- Large wheel of the first gear stage that turns a robot's wrist about its forearm, running in oil.
- Mates with a pinion of module 2, 21 teeth, 18 mm wide, at 87 mm centre distance.
- Shaft: 45.012 mm, with a key 5 mm wide and 10 mm long that stands 2 mm proud.
- Along the shaft, from a circlip's face at 0: the pinion's teeth run from 0 to 18 mm, and a ball bearing's inner ring begins at 20.5 mm. A cast wall lies level with the bearing, and the teeth must not rub on it.
- Room around it: a cast pocket of 146 mm.
- Peak torque 60 N m.
- It is fitted after the bearing, which must not take any mounting force, and it has to come off for service.
- The shop can't grind teeth, and a wheel this size grows when it is hardened.
- 300 a year.

Centre distance and module leave one answer: 87 teeth in all, so 66 here, 136 mm over the tips. At 60 N m the tooth force is 60 / 0.066 = 910 N, light for teeth 18 mm wide.

The blank is turned, hobbed and case-hardened, and its bore ground. As the teeth stay as hobbed, they are cut 0.1 mm thinner than usual to allow for growth in the quench.

A 56 mm collar, 2.5 mm long, reaches to the bearing. It fills the space from the circlip and keeps the teeth 2.5 mm off the cast wall.

The bore is 45.000 mm, 0.012 mm under the shaft. Warmed to 120 °C it opens by about 0.05 mm, so the wheel slides on without force. Cold, it is pulled off by two M8 threads on a 90 mm circle.

The model, in build123d:

```python
"""A4 wheel."""

import math
from collections import namedtuple
from build123d import *

def polar(r, angle):
    return r * math.cos(math.radians(angle)), r * math.sin(math.radians(angle))


def circle(d, count, start=0):
    return [polar(d / 2, start + k * 360 / count) for k in range(count)]


def corners(w, h, x=0, y=0):
    return [(x + i * w / 2, y + j * h / 2) for i, j in ((1, 1), (-1, 1), (-1, -1), (1, -1))]


Gear = namedtuple("Gear", "module teeth width thinner", defaults=[0])
PITCH = {3: 0.5, 4: 0.7, 5: 0.8, 6: 1, 8: 1.25, 10: 1.5, 12: 1.75, 14: 2, 16: 2, 20: 2.5, 24: 3}
SNUG = 0.012
SLIP, RELIEF, BACKLASH = 0.013, 0.1, 0.04  # a ground shaft that a bearing slides over (g5), and between its seats; what each gear's teeth are thinned by
REAR_THINNER = 0.1
SHIM_T = 1
ARM = 1400
ARM_REAR = -199
ARM_PLATE = 18
ARM_BACK = ARM_REAR + ARM_PLATE
A4_PINION, A4_WHEEL, WRIST_PINION, WRIST_WHEEL = Gear(2, 21, 18), Gear(2, 66, 18, REAR_THINNER), Gear(2, 40, 14), Gear(2, 66, 14, REAR_THINNER)
PULLER_HOLES = circle(90, 2, 90)
REAR_STAGES = {"A4": (A4_PINION, A4_WHEEL, -90, -138.5), "A5": (WRIST_PINION, WRIST_WHEEL, 51.5, -159), "A6": (WRIST_PINION, WRIST_WHEEL, 128.5, -179)}
BULKHEAD_X = -118
TAIL_X = -190
SHAFTS = {"A4": (45, 35, -142.5, 1036), "A5": (30, 20.16, -162.5, 1369), "A6": (15, 0, -193, 1449.5)}  # outside, bore (A5's as in 1 3/16 inch tube), rear and front end
STEADIES = {"A5": (480,), "A6": (350, 850)}  # bushes that keep the inner shafts from whirling; each tube is filled with oil between its seals
KEY_W = 5
SLEEVE_BEARINGS = (-258, -60)
NOSE_X = 42
SMALL_HUB = (26, 29)
SEAT_6001 = 12.01


def up(z, x=0, y=0):
    return Plane((x, y, z), (1, 0, 0), (0, 0, 1))


CUT = Mode.SUBTRACT
features = []  # the machined features of the piece that was built last, for its programs


def note(kind, **sizes):
    features.append(dict(kind=kind, **sizes))


def outline(points):
    """A face through (x, y) corners; a third number rounds that corner."""
    face = Face(Wire.make_polygon([p[:2] for p in points]))
    for x, y, radius in (p for p in points if len(p) > 2):
        face = face.fillet_2d(radius, [face.vertices().sort_by_distance((x, y, 0))[0]])
    return face


def prism(on, face, height, mode=Mode.ADD):
    extrude(on * face, height, dir=on.z_dir, mode=mode)


def pad(on, w, h, height, r=0, x=0, y=0, mode=Mode.ADD):
    prism(on, outline([(*p, r) if r else p for p in corners(w, h, x, y)]), height, mode)


def chamfered(profile):
    """(r, z) corners; a third number chamfers that corner."""
    out = []
    for before, p, after in zip(profile[-1:] + profile[:-1], profile, profile[1:] + profile[:1]):
        out += [tuple(p[i] + (q[i] - p[i]) * p[2] / math.dist(p[:2], q[:2]) for i in (0, 1)) for q in (before, after)] if len(p) > 2 else [p]
    return out


def revolved(profile):
    return Solid.revolve(Plane.XZ * outline(chamfered(profile)), 360, Axis.Z)


def rounded(profile, on=Plane.XY, mode=Mode.ADD):
    """A body of revolution whose corners are rounded by their third number."""
    revolve(on.location * (Plane.XZ * outline(profile)), Axis(on.origin, on.z_dir), mode=mode)


def sunk(on, spots, profile):
    tool = revolved(profile)
    add([on.location * Pos(x, y) * tool for x, y in spots], mode=CUT)


def point(d):
    return d / 2 * math.tan(math.radians(20))


def tapped(on, spots, d, depth, through=False, pitch=None, above=0):
    pitch = pitch or PITCH[d]
    core, deep = d - pitch, depth + 2 * pitch
    end = [(0, -depth)] if through else [(core / 2, -depth), (core / 2, -deep), (0, -deep - point(core))]
    sunk(on, spots, [(0, above), (d / 2, above), (d / 2, -depth)] + end)
    note("tap", on=on, spots=spots, d=d, depth=depth, pitch=pitch, blind=not through, above=above)


def keyway(bore, width, z0, z1):
    reach = bore / 2 + 0.4 * width + 0.3
    pad(up(z0), reach, width, z1 - z0, x=reach / 2, mode=CUT)
    note("keyway", w=width, to=reach, z0=z0, z1=z1)


def flank(module, teeth, r, thinner=0):
    """Half the angle of an involute tooth at radius r."""
    involute = lambda a: math.tan(a) - a
    base = module * teeth / 2 * math.cos(math.radians(20))
    return math.degrees((math.pi / 2 - (BACKLASH + thinner) / module) / teeth + involute(math.radians(20)) - involute(math.acos(min(base / r, 1))))


def geared(blank, gear, z):
    """A turned blank with its involute teeth from z upward; one tooth lies on +x."""
    m, n = gear.module, gear.teeth
    root = m * (n / 2 - 1.25)
    foot = max(root + 0.2, m * n / 2 * math.cos(math.radians(20)))
    rising, falling = ([Vector(*polar(r, s * (flank(m, n, r, gear.thinner) + (r == root) * 9 / n))) for r in [root] + [foot + (tip(gear) - foot) * k / 4 for k in range(5)]] for s in (-1, 1))
    tooth = [Edge.make_line(*rising[:2]), Edge.make_spline(rising[1:]), Edge.make_line(rising[-1], falling[-1]), Edge.make_spline(falling[:0:-1]),
             Edge.make_line(*falling[1::-1]), Edge.make_line(falling[0], rising[0].rotate(Axis.Z, 360 / n))]
    rim = Wire([edge.rotate(Axis.Z, k * 360 / n) for k in range(n) for edge in tooth])
    rounded(chamfered([(root - 0.3, *p[1:]) if p[0] == tip(gear) else p for p in blank]))
    prism(up(z), Face(rim, [Wire.make_circle(root - 0.3)]), gear.width)
    note("turned", profile=chamfered(blank))
    note("teeth", gear=gear, z=z)


def tip(gear):
    return gear.module * (gear.teeth / 2 + 1)


def make_spur_gear(gear, bore, key=KEY_W, collar=(0, 0), pullers=()):
    """collar: its diameter, and its length over the teeth or, if negative, under them."""
    r, w, (d, length) = bore / 2, gear.width, collar
    under = [(r, length, 0.5), (d / 2, length, 0.5), (d / 2, 0)] if length < 0 else [(r, 0, 0.5)]
    over = [(d / 2, w), (d / 2, w + length, 0.5), (r, w + length, 0.5)] if length > 0 else [(r, w, 0.5)]
    with BuildPart() as wheel:
        geared([*under, (tip(gear), 0), (tip(gear), w), *over], gear, 0)
        keyway(bore, key, min(length, 0), w + max(length, 0))
        if pullers:
            tapped(up(w), pullers, 8, w, True)
    return wheel.part


def wheel_bore(axis):
    """So light a fit that the wheel slides on at 120 C, with no force on the bearings."""
    return round(SHAFTS[axis][0] + shaft_steps(axis)[0][1] - SNUG, 3)


def shaft_clips(axis):
    """Where its circlips bear, and the way each lies from there; from the rear."""
    _, wheel, _, x = REAR_STAGES[axis]
    return {"A4": [(x, -1), (BULKHEAD_X + 12, 1)],
            "A5": [(x, -1), (x + wheel.width, 1), *((ARM + seat, -1) for seat in SLEEVE_BEARINGS)],
            "A6": [(TAIL_X, -1), (x + wheel.width, 1), (ARM - SMALL_HUB[1], -1)]}[axis]


def shaft_steps(axis):
    """Up to where it has which size over the nominal one. Only the seats are tight."""
    d, _, rear, front = SHAFTS[axis]
    clips, steady = [x for x, _ in shaft_clips(axis)], STEADIES["A5"][0]
    if axis == "A5":
        return [(rear + 40, -SLIP), (steady - 10, -RELIEF), (steady + 30, -SLIP), (SHAFTS["A4"][3] - 20, -RELIEF), (clips[2] - 1, -SLIP), (front, SNUG)]
    if axis == "A6":
        return [(clips[1] + 0.5, SNUG), (clips[2] - 0.5, -SLIP), (ARM - 16, SNUG), (ARM + NOSE_X - SHIM_T, -RELIEF), (front, SEAT_6001 - d)]
    return [(front, SNUG)]


axis = "A4"

_, gear, _, x = REAR_STAGES[axis]
collar = {"A4": (56, BULKHEAD_X - x - gear.width), "A5": (0, 0), "A6": (26, ARM_BACK - x)}[axis]

result = make_spur_gear(gear, wheel_bore(axis), collar=collar, pullers=PULLER_HOLES)
```
